This hub joins a tilt gear's output shaft to the arm of a surgical robot and carries the moving half of its end stops. Measure from the arm's root face. At 26 mm behind, the hub must clamp the bearing's inner ring, 35 mm bore and 46 mm outside, on a shaft end with a 12 mm bore and six M3 threads on a 26 mm circle. A 40 mm lip seal runs 21 to 25 mm behind; a 40.04 × 58 × 3 mm encoder ring sits ahead of it. The arm has a 12 mm bore, six M4 screws on a 27 mm circle, turned 30° from the M3s, and a 3 mm dowel 21 mm off the axis, in line with one of the M4s. A fixed stop block 86° wide starts at 30 mm radius, 6 to 21 mm behind; at mid swing its middle stands 135° clockwise from the dowel, seen from the arm. Swing ends just past 45° each way. Peak torque is 15 N m; four a year.

Turning suits a part with a seal, a bearing face and two pilots on one axis; the holes follow on the mill. 6061 is strong enough, but bare it is too soft for the seal's lip, which can wear a groove in it even at this slow speed. The neck must be hard anodised, 25 µm thick, with the holes plugged, and polished to Ra 0.2 to 0.5 µm. That adds about 0.025 mm to its diameter, within the encoder ring's 0.04 mm of play.

A 40 mm neck presses on the bearing ring and carries the seal and the encoder ring. The torque passes by friction at about 19 mm radius: 15 N m needs 800 N, and six M3 screws at about 2 kN each give 1,400 N at a friction of 0.12. Their heads sink 13 mm, so the arm lies flat over them. The M4 threads stand between them with nearly 2 mm of metal left.

The front flange is 56 mm across, 2 mm inside the stop block. Two 4 mm pin holes are drilled into its rim, 94° to either side of the block's middle. The block takes 43° of that and the pin's own thickness nearly 4°, so the swing ends at about 47°. Pilots of 12 mm centre the hub on the shaft and the arm on the hub.

The model, in build123d:

```python
"""Output hub."""

import math
from build123d import *

METRIC = {1.6: (0.35, 1.8, 3.5, 3, 1.6, 1.5), 2: (0.4, 2.4, 4.3, 3.8, 2, 1.5), 2.5: (0.45, 2.9, 5, 4.5, 2.5, 2), 3: (0.5, 3.4, 6, 5.5, 3, 2.5),
          4: (0.7, 4.5, 8, 7, 4, 3), 5: (0.8, 5.5, 9.5, 8.5, 5, 4), 6: (1, 6.6, 11, 10, 6, 5)}
BEARINGS = {"683": (3, 7, 3, 4.3), "686": (6, 13, 5, 8.2), "698": (8, 19, 6, 11.5), "71802": (15, 24, 5, 17.9), "706": (6, 17, 6, 9.4), "RB3510": (35, 60, 10, 46)}
DRILL_POINT = 140
LEAD_IN = 0.3
PLAY = 0.04  # off the diameter of every pilot
FIT = 0.02  # a dowel's hole is this much under where it is pressed in, and over where it locates
DOWN = (0, 0, -1)


def polar(r, angle, about=(0, 0)):
    return about[0] + r * math.cos(math.radians(angle)), about[1] + r * math.sin(math.radians(angle))


def ring_of(d, count, start=0, about=(0, 0)):
    return [polar(d / 2, start + 360 * k / count, about) for k in range(count)]


def on_z(z, spots):
    return [(x, y, z) for x, y in spots]


CROSS_X = -36  # crossed roller bearing, a push fit on h5 and in H7
HUB_D, HUB_L, HUB_NECK, HUB_PILOT, HUB_HOLES, HUB_SINK = 56, 16, 40, 12, ring_of(26, 6, 30), 13
ROOT_HOLES, ROOT_DOWEL = ring_of(27, 6), polar(21, 180)
STOP_MID = 45
STOP_PINS, STOP_PIN_X, STOP_PIN_R = (STOP_MID - 94, STOP_MID + 94), -9, 20


def half_section(profile):
    """The corners of a half section. A point of the profile is (diameter, z), or (diameter, z, chamfer)."""
    points, section = [Vector(p[0] / 2, 0, p[1]) for p in profile], []
    for k, p in enumerate(points):
        sides = (points[k - 1], points[(k + 1) % len(points)])
        section += [p + (q - p).normalized() * profile[k][2] for q in sides] if len(profile[k]) > 2 else [p]
    return section


def turned(*profile, mode=Mode.ADD):
    return revolve(Face(Wire.make_polygon(half_section(profile))), Axis.Z, mode=mode)


def sink(spots, way, *profile):
    """Cuts a round hole at each spot. The profile is (diameter, depth) from the mouth inward."""
    tool = Solid.revolve(Face(Wire.make_polygon([(0, 0, 0), *((d / 2, 0, depth) for d, depth in profile)] + [(0, 0, profile[-1][1])] * (profile[-1][0] > 0))), 360, Axis.Z)
    add([Plane(origin=spot, z_dir=way).location * tool for spot in spots], mode=Mode.SUBTRACT)


def point_of(d, angle=DRILL_POINT):
    return d / 2 / math.tan(math.radians(angle / 2))


def clear(spots, way, m, depth, counterbore=0):
    """Clearance holes for screws of size m, counterbored so deep."""
    hole, wide = METRIC[m][1:3]
    sink(spots, way, *([(wide, 0), (wide, counterbore), (hole, counterbore)] if counterbore else [(hole, 0)]), (hole, depth))


def tap(spots, way, m, depth, through=False):
    pitch = METRIC[m][0]
    core, drilled = m - pitch, depth + 3 * pitch
    sink(spots, way, (m, 0), (m, depth), *([] if through else [(core, depth), (core, drilled), (0, drilled + point_of(core))]))


def ream(spots, way, d, depth, through=False, point=DRILL_POINT):
    """A dowel or pin hole with its lead-in."""
    core, drilled = d - 0.2, depth + 0.6
    sink(spots, way, (d + 2 * LEAD_IN, 0), (d, LEAD_IN), (d, depth), *([] if through else [(core, depth), (core, drilled), (0, drilled + point_of(core, point))]))


def radial(r, z, angle):
    """The spot on a round piece at that angle, and the way in."""
    return [(*polar(r, angle), z)], (*polar(-1, angle), 0)


back = CROSS_X + BEARINGS["RB3510"][2]
with BuildPart() as p:
    turned((0, back - 3), (HUB_PILOT - PLAY, back - 3, 0.3), (HUB_PILOT - PLAY, back), (HUB_NECK, back, 0.5), (HUB_NECK, -HUB_L), (HUB_D, -HUB_L, 0.5),
           (HUB_D, 0, 0.5), (HUB_PILOT - PLAY, 0), (HUB_PILOT - PLAY, 4, 0.5), (0, 4))
    clear(on_z(0, HUB_HOLES), DOWN, 3, -back, HUB_SINK)
    tap(on_z(0, ROOT_HOLES), DOWN, 4, 9.5)
    ream(on_z(0, [ROOT_DOWEL]), DOWN, 3 - FIT, 6)
    for angle in STOP_PINS:
        ream(*radial(HUB_D / 2, STOP_PIN_X, angle), 4 - FIT, HUB_D / 2 - STOP_PIN_R, point=118)

result = p.part
```
